- **Job:** one at each end of a fixed sheave pin, clamping the shells and bearing inner rings of a cargo block together. It takes the clamp and the sheave's side thrust, not the rope's pull.
- **Pin:** M45 × 1.5, with 11 mm of thread beyond the washer.
- **Seat:** a conical lock washer, 69 mm outside, pressed flat at 25 kN.
- **Locking:** a screw head, 16 mm in diameter, stands 43.5 mm from the pin's axis and reaches 6 mm above the washer. The nut must not get past it, and may be eased back only slightly to line up.
- **Room:** a round recess of radius 58.
- **Surroundings:** salt spray.
- **Quantity:** 2,000 a year.

The stop screw's head comes to within 35.5 mm of the axis. A hexagon 70 mm across flats puts a flat at 35 mm, 0.5 mm clear, while its corners at 40 mm can't pass. Six flats on a 1.5 mm pitch mean easing back by 0.25 mm at most.

The nut is 11 mm high and uses all the thread there is. That is enough: 25,000 N over about 1,020 mm² of thread is 25 N/mm² in shear.

It is sawn from C45 hexagon bar, so the flats need no milling. Seat and thread are cut in one chucking to keep them square, then the nut is galvanized. After that the thread is cleared with an M45 × 1.5 tap and greased against the salt: 0.05 mm of zinc on its flanks would take 0.2 mm off the pitch diameter, and the nut would jam on the pin. Only the outer corners are chamfered; the lower part keeps full corners, where the screw stops them. Both ends of the thread have a 0.5 mm lead-in.

CAD program (FreeCAD, mm):

```python
"""Centre nut."""

from math import cos, radians, sin, tan

import FreeCAD as App
import Part
from FreeCAD import Vector

PIN_THREAD = 45
NUT_AF, NUT_H = 70, 11  # thin, as a bearing lock nut is: it clamps the cones and takes only their side thrust

# A turned blank, its upper edge chamfered at 30 degrees
high = (NUT_AF / 10 + 0.5) * tan(radians(30))
blank = Part.makeCylinder(NUT_AF * 0.6, NUT_H - high).fuse(
    Part.makeCone(NUT_AF * 0.6, NUT_AF / 2 - 0.5, high, Vector(0, 0, NUT_H - high))
)

# A hexagon on z = 0, its corners chamfered above
radius = NUT_AF / 2 / cos(radians(30))
corners = [
    Vector(radius * cos(radians(a)), radius * sin(radians(a)), 0)
    for a in range(0, 360, 60)
]
hexagon = Part.Face(Part.makePolygon(corners + corners[:1]))
nut = hexagon.extrude(Vector(0, 0, NUT_H)).common(blank)
nut = nut.cut(Part.makeCylinder(PIN_THREAD / 2, NUT_H + 2, Vector(0, 0, -1)))
nut = nut.removeSplitter().Solids[0]

# Both ends of the bore
ends = [
    e for e in nut.Edges
    if isinstance(e.Curve, Part.Circle) and abs(e.Curve.Radius - PIN_THREAD / 2) < 1e-4
]
nut = nut.makeChamfer(0.5, ends)

result = nut
Part.show(result)
```
